All lines of a robot arm enter through one removable plate on the back of its base, and the cable harness comes out with it. Datum: the plate's middle, seen from outside, x right, y up.

The base has an opening 122 wide and 160 high, and M5 threads at x ±68, y -86, 0 and 86. Foam seals the joint.

Outside sit two connector housings with middles at (±32, 18). Each needs a window of 35 × 86 and four M4 screws at ±16, ±51.5 from its middle. An air union with an M16 × 1.5 thread goes at (30, -59).

Inside, a harness bracket takes two M5 screws at (0, 5) and (0, -12), and an earth lead one M5 at (0, 72). The room behind is crowded, so no loose nuts. Pulling plugs by hand loads the plate. 300 per year.

Every fitting screws into this plate, and nuts are ruled out, so thread depth sets the thickness. In 5 mm of S235 the M16 × 1.5 union has just over three turns. The M4 × 8 screws pass the connectors' 4 mm flanges and engage 4 mm, one diameter. The earth lead's M5 × 6 also has one diameter, and the bracket's M5 × 8, through 4 mm of bracket, has 0.8. Aluminium of that thickness would give weaker threads under plugs that are pulled often.

The blank is 148 × 190 mm, which covers the opening by 13 mm at the sides and 15 mm at top and bottom, and takes the six 5.5 mm screw holes outside it. It is flat, so laser cutting makes outline and windows in one go and tapping finishes it. About 6.5 mm of metal stays between each window and its M4 threads. Corners have a 6 mm radius; the edges are tumbled, then the plate is painted, except where the earth lead sits.

The model, in CadQuery:

```python
"""Connector plate, as it stands on the base: its outside faces +x, at x = 274. The brief's x is y here, and its y is z - 109."""

import cadquery as cq

CLEARANCE = {5: 5.5}
GASKET = 1


def corners(u, v):
    return [(u, v), (-u, v), (-u, -v), (u, -v)]


USER_THREAD = 16  # M16 x 1.5: the air union
BOX_X = 268
PLATE_Z, PLATE_SIZE, PLATE_THICK = 109, (148, 190), 5
PLATE_BOLTS = [(u, v) for u in (-68, 68) for v in (-86, 0, 86)]
SOCKETS = [(-32, 18), (32, 18)]
SOCKET_WINDOW = (35, 86)
SOCKET_HOLES = corners(16, 51.5)
SOCKET_BOLTS = [(a + u, b + v) for a, b in SOCKETS for u, v in SOCKET_HOLES]
AIR_INLET = [(30, -59)]
EARTH_BOLT = [(0, 72)]
BASE_BRACKET_BOLTS = [(0, z - PLATE_Z) for z in (97, 114)]

window = cq.Sketch().rect(*SOCKET_WINDOW).vertices().fillet(2)

# The workplane is the plate's inside face; its coordinates are y and z - 109.
plate = (
    cq.Workplane("YZ", origin=(BOX_X + GASKET, 0, PLATE_Z))
    .rect(*PLATE_SIZE)
    .extrude(PLATE_THICK)
    .edges("|X")
    .fillet(6)
)
plate = plate.pushPoints(SOCKETS).placeSketch(window).cutBlind(PLATE_THICK)

# Clearance holes for the plate's own screws
plate = plate.pushPoints(PLATE_BOLTS).circle(CLEARANCE[5] / 2).cutBlind(PLATE_THICK)

# Holes tapped right through, at their thread diameters
for size, spots in (
    (4, SOCKET_BOLTS),
    (USER_THREAD, AIR_INLET),
    (5, EARTH_BOLT + BASE_BRACKET_BOLTS),
):
    plate = plate.pushPoints(spots).circle(size / 2).cutBlind(PLATE_THICK)

result = plate
```
